In a prosthetic finger, one flat link passes the drive rod's motion to the middle segment and, through a heel, on to the fingertip's own link. Datum: the first pin's axis, with z toward the second pin and x toward the finger's back (mm).

- It turns on three pins of 2.5: the rod's at (0, 0), the middle segment's at (0, 30.4), and the tip link's at (5.9, 32.6).
- Another 2.5 pin crosses the link's plane 4.0 from the first. Seen from the link, it moves on an arc from (-3.8, -1.4) to (-1.3, 3.8) as the finger closes, and must never touch.
- Sideways there is 3.2 of room.
- A knock on the fingertip puts about 70 N through the first pin.
- Open to drips; no lubrication.
- 200 a year, scaled with the hand.

The crossing pin decides the shape. With the finger closed it lies almost on the straight line between the first two pins, so a straight bar would hit it. The link bows toward the finger's back, round a knee at (3, 2.9). A relief of 2.2 mm radius leaves the pin about 0.4 mm of clearance at the end of its path, and 0.26 mm, the least, where it passes the relief's lower edge.

The bow puts the pull off centre. Beside the relief the section is 2.6 x 5.2 mm, and 70 N acting 3.2 mm from its middle gives about 25 MPa. That is near half the strength of printed PA12, so nylon powder printing will do, and it lets the link change size with the hand.

The thickness of 2.6 mm leaves 0.3 mm free on each side. The eyes have a radius of 2.4 mm round holes of 2.53 mm, so the pins turn freely in 1.1 mm of wall. Powder printing does not hold a play of 0.03 mm, so the holes are printed under size and reamed to 2.53 mm. A gusset ties the heel back to the shank.

The model, in build123d:

```python
"""Long link."""

from math import acos, atan2, cos, degrees, dist, radians, sin, sqrt
from build123d import *

LEAD_IN = 0.3
KNUCKLE = (8, 204)
PITCH = 18
FINGERS = {name: (k - 1.5) * PITCH for k, name in enumerate(("index", "middle", "ring", "little"))}
PROXIMAL = 33
POSE = (9, 11, 8)  # knuckle, middle joint and end joint as drawn
ROD_PIN = (-9, 7.3)  # in the proximal segment
HEAD_PIN = (3.5, 2)  # in the push rod, from ROD_PIN
MIDDLE_PIN = (-8.3, 7.5)
HEEL_PIN = (-2.3, 9.4)  # in the middle segment, as drawn
KNEE, KNEE_R, RELIEF, RELIEF_R, GUSSET = (3, 2.9), 2.9, (-1.6, 4.3), 2.2, (0.5, 26.5)  # the long link bows round the push rod's pin
LINK_T = 2.6
LINK_DEEP = 3.6
EYE_R = 2.4
LINK_PIN_D = 2.5
RUNS = 0.03
CLOSED = 42
RAM_X, RAM_OUT = -2.5, 18.3  # the rams' line, and how far they stand out under straight fingers
UPPER_Z, LOWER_Z, LOWER_Y = 107, 38, 14.6
MOUNTS = {"index": (-LOWER_Y, LOWER_Z), "middle": (FINGERS["middle"], UPPER_Z), "ring": (FINGERS["ring"], UPPER_Z), "little": (LOWER_Y, LOWER_Z)}


def turned(p, angle):
    c, s = cos(radians(angle)), sin(radians(angle))
    return (p[0] * c - p[1] * s, p[0] * s + p[1] * c)


def plus(a, b, times=1):
    return (a[0] + times * b[0], a[1] + times * b[1])


def xyz(p, y):
    return (p[0], y, p[1])


def lean(a, b):
    """How far the line from a to b leans from z toward the palm."""
    return degrees(atan2(a[0] - b[0], b[1] - a[1]))


MIDDLE_JOINT = plus(KNUCKLE, turned((0, PROXIMAL), POSE[0]))
ROD_AT = plus(KNUCKLE, turned(ROD_PIN, POSE[0]))
MIDDLE_AT, HEEL_AT = (plus(MIDDLE_JOINT, turned(p, sum(POSE[:2]))) for p in (MIDDLE_PIN, HEEL_PIN))
ROD_L = {f: round(dist(plus(KNUCKLE, ROD_PIN), (RAM_X, z + CLOSED + RAM_OUT))) for f, (y, z) in MOUNTS.items()}


def ram_eye(finger, knuckle=POSE[0]):
    x, z = plus(KNUCKLE, turned(ROD_PIN, knuckle))
    return (RAM_X, z - sqrt(ROD_L[finger] ** 2 - (x - RAM_X) ** 2))


HEAD_AT = plus(ROD_AT, turned(HEAD_PIN, lean(ram_eye("middle"), ROD_AT)))
UP = (Align.CENTER, Align.CENTER, Align.MIN)


def disc(p, r):
    return Face(Wire.make_circle(r, Plane((*p, 0))))


def bar(a, ra, b, rb):
    """Two circles and the tangents between them."""
    way, spread = degrees(atan2(b[1] - a[1], b[0] - a[0])), degrees(acos((ra - rb) / dist(a, b)))
    rear = Edge.make_three_point_arc(*(plus(a, turned((ra, 0), way + t)) for t in (spread, 180, -spread)))
    front = Edge.make_three_point_arc(*(plus(b, turned((rb, 0), way + t)) for t in (-spread, 0, spread)))
    return Face(Wire([rear, Edge.make_line(rear @ 1, front @ 0), front, Edge.make_line(front @ 1, rear @ 0)]))


def across(face, y0, y1, mode=Mode.ADD, frame=Plane.XY):
    """Extrudes a side view (x, z) from y0 to y1."""
    return extrude(frame.location * (Plane.XZ.offset(-y0) * face), abs(y1 - y0), dir=frame.y_dir * (1 if y1 > y0 else -1), mode=mode)


def peg(d, a, b, mode=Mode.ADD):
    way = Vector(b) - Vector(a)
    with Locations(Plane(a, z_dir=way)):
        Cylinder(d / 2, way.length, align=UP, mode=mode)


def bore(d, a, b, lead_in=LEAD_IN, mode=Mode.SUBTRACT):
    """A hole from its mouth a to b."""
    peg(d, a, b, mode)
    if lead_in:
        with Locations(Plane(a, z_dir=Vector(b) - Vector(a))):
            Cone(d / 2 + lead_in, d / 2, lead_in, align=UP, mode=mode)


def cross_hole(d, p, y0, y1):
    """A pivot hole along y, as (diameter, mouth, end)."""
    return (round(d, 2), xyz(p, y0), xyz(p, y1))


def half(size):
    return (-size / 2, size / 2)


def drill(holes):
    for d, a, b in holes:
        bore(d, a, b)


LONG_LEAN = lean(HEAD_AT, MIDDLE_AT)
LONG_EYES = [turned(plus(p, HEAD_AT, -1), -LONG_LEAN) for p in (HEAD_AT, MIDDLE_AT, HEEL_AT)]
LONG_LINK_HOLES = [cross_hole(LINK_PIN_D + RUNS, p, *half(LINK_T)) for p in LONG_EYES]

first, second, heel = LONG_EYES
with BuildPart() as part:
    for a, ra, b, rb in ((first, EYE_R, KNEE, KNEE_R), (KNEE, KNEE_R, second, EYE_R), (second, EYE_R, heel, EYE_R), (GUSSET, LINK_DEEP / 2, heel, EYE_R - 0.1)):
        across(bar(a, ra, b, rb), *half(LINK_T))
    across(disc(RELIEF, RELIEF_R), *half(LINK_T), Mode.SUBTRACT)
    drill(LONG_LINK_HOLES)

result = part.part
```
